In a robot arm's shoulder, a sheet-metal yoke hangs on two hubs. A dome is lowered over the hubs before the yoke goes on, so each hub ends inside the dome's wall, and this part bridges the gap to the yoke's ear.

Measured outward from the hub's end face, on the pivot axis:
- Hub: 38 mm across, bore 16, which centres the part.
- Yoke ear: inner face at 6 mm, with a 12.2 mm hole on the axis.
- Dome wall: from 1 to 4 mm, with a 42 mm hole that turns relative to the part and must not touch it.
- On a 28 mm circle: M5 screws at 60, 120, 240 and 300 degrees, M4 screws at 0 and 180, and on the driven side 5 mm dowels at 90 and 270, all passing into the hub.
- A cap's spigot, 11.94 mm across, enters 3 mm from the ear's side.
- Peak torque from hub to ear: 60 N m, through the dowels.

Ten a year.

The dowels each carry 60 / 0.028 = 2.1 kN across a 6 mm gap. Left free there they would bend, so this piece has to fill the gap and hold them closely. It is a solid disc of 6061, turned, with the dowel holes reamed to 5 mm. They are reamed together with ear and hub, so that all three line up.

A spigot of 15.96 mm, 2 mm long, centres it in the hub. The 12 mm bore takes the cap's spigot and so centres the cap, but not the ear: the cap goes on last, over the M5 screws' heads, and its spigot has 0.13 mm all round in the ear's hole. The ear is placed by the dowels on the driven side, and by its screws on the other.

The outside matches the hub at 38 mm and leaves 2 mm all round in the dome's hole. The screw holes are plain clearance holes, 5.5 and 4.5 mm. Between an M5 hole and its neighbouring dowel 2 mm of metal remains, and outside it 2.25 mm. The edge toward the ear has a 1 mm chamfer.

CAD program (build123d, mm):

```python
"""Ear spacer. z points outward along the pivot axis: the hub's end face lies at z = 64, and the ear's inner face at z = 70."""

import math
from typing import NamedTuple
from build123d import *

HUB_D, HUB_END, HUB_BORE, HUB_CIRCLE, CAP_PILOT = 38, 64, 16, 28, 12
YOKE_SPAN = 146
YOKE_T = 3
LEAD_IN = 0.3
Z = Vector(0, 0, 1)
PITCH = {2: 0.4, 2.5: 0.45, 3: 0.5, 4: 0.7, 5: 0.8, 6: 1, 8: 1.25}
CLEARANCE = {2: 2.4, 2.5: 2.9, 3: 3.4, 4: 4.5, 5: 5.5, 6: 6.6, 8: 8.4}
CAP_HEAD = {2: 3.8, 2.5: 4.5, 3: 5.5, 4: 7, 5: 8.5, 6: 10}
CUT = Mode.SUBTRACT


class Holes(NamedTuple):
    """Like holes that open toward out. kind: drill, tap, ream, bore (a bearing's or pilot's seat) or recess."""
    kind: str
    d: float
    out: Vector
    at: list
    depth: float
    blind: bool = False
    sink: float = 0  # countersink or lead-in, across
    head: tuple = (0, 0)  # counterbore, across and deep
    rise: float = 0  # metal that stands above the mouth


def sin(degrees):
    return math.sin(math.radians(degrees))


def cos(degrees):
    return math.cos(math.radians(degrees))


def tan(degrees):
    return math.tan(math.radians(degrees))


def polar(radius, angle):
    return radius * cos(angle), radius * sin(angle)


def circle_of(d, angles, z=0):
    return [(*polar(d / 2, a), z) for a in angles]


def clear(d, out, at, depth, sunk=0, rise=0):
    return Holes("drill", CLEARANCE[d], out, at, depth, head=(CAP_HEAD[d] + 0.5, sunk) if sunk else (0, 0), rise=rise)


def reamed(d, out, at, depth, blind=False):
    return Holes("ream", d, out, at, depth, blind, sink=round(d, 1) + 2 * LEAD_IN)


def pilot_depth(holes):
    """How deep the drill's full diameter goes."""
    return holes.depth + {"tap": 1.6 * PITCH.get(holes.d, 0), "ream": 0.6}.get(holes.kind, 0) * holes.blind


def pilot_d(holes):
    return holes.d - {"tap": PITCH.get(holes.d, 0), "ream": 0.2}.get(holes.kind, 0)


def section(points):
    """A half section in the XZ plane from (radius, z) corners; a third number chamfers that corner."""
    path = []
    for before, (r, z, *edge), after in zip([points[-1], *points], points, [*points[1:], points[0]]):
        here = Vector(r, 0, z)
        path += [here + (Vector(p[0], 0, p[1]) - here).normalized() * edge[0] for p in (before, after)] if edge else [here]
    return Face(Wire.make_polygon(path))


def drill(*patterns):
    """Cuts hole patterns from the part that is being built."""
    for holes in patterns:
        r, (head, sunk), top = holes.d / 2, holes.head, holes.rise
        mouth = [(head / 2, top), (head / 2, -sunk), (r, -sunk)] if head else [(r, top)]
        if holes.sink:
            mouth = [(holes.sink / 2, 0), (r, r - holes.sink / 2)]
        end = [(r, -holes.depth), (0, -holes.depth)]
        if holes.blind and holes.kind in ("tap", "ream", "drill"):
            core, deep = pilot_d(holes) / 2, pilot_depth(holes)
            end = [*dict.fromkeys([(r, -holes.depth), (core, -holes.depth), (core, -deep)]), (0, -deep - core / tan(59))]
        cutter = Solid.revolve(section([(0, top), *mouth, *end]), 360, Axis.Z)
        with Locations(*[Plane(origin=p, z_dir=holes.out).location for p in holes.at]):
            add(cutter, mode=CUT)


def at_z(points, z):
    return [(x, y, z) for x, y, *_ in points]


def turned(profile, *patterns):
    with BuildPart() as part:
        revolve(section(profile), Axis.Z)
        drill(*patterns)
    return part.part


EAR_IN = YOKE_SPAN / 2 - YOKE_T
EAR_SCREWS, CAP_SCREWS = circle_of(HUB_CIRCLE, (60, 120, 240, 300)), circle_of(HUB_CIRCLE, (0, 180))
EAR_DOWELS = circle_of(HUB_CIRCLE, (90, 270))
EAR_SPACER_PROFILE = [(CAP_PILOT / 2, HUB_END - 2), (HUB_BORE / 2 - 0.02, HUB_END - 2, 0.4), (HUB_BORE / 2 - 0.02, HUB_END), (HUB_D / 2, HUB_END, 0.3), (HUB_D / 2, EAR_IN, 1), (CAP_PILOT / 2, EAR_IN, 0.4)]
EAR_SPACER_HOLES = [*[clear(d, Z, at_z(points, EAR_IN), EAR_IN - HUB_END) for d, points in ((5, EAR_SCREWS), (4, CAP_SCREWS))],
                    reamed(5, Z, at_z(EAR_DOWELS, EAR_IN), EAR_IN - HUB_END)]

result = turned(EAR_SPACER_PROFILE, *EAR_SPACER_HOLES)
```
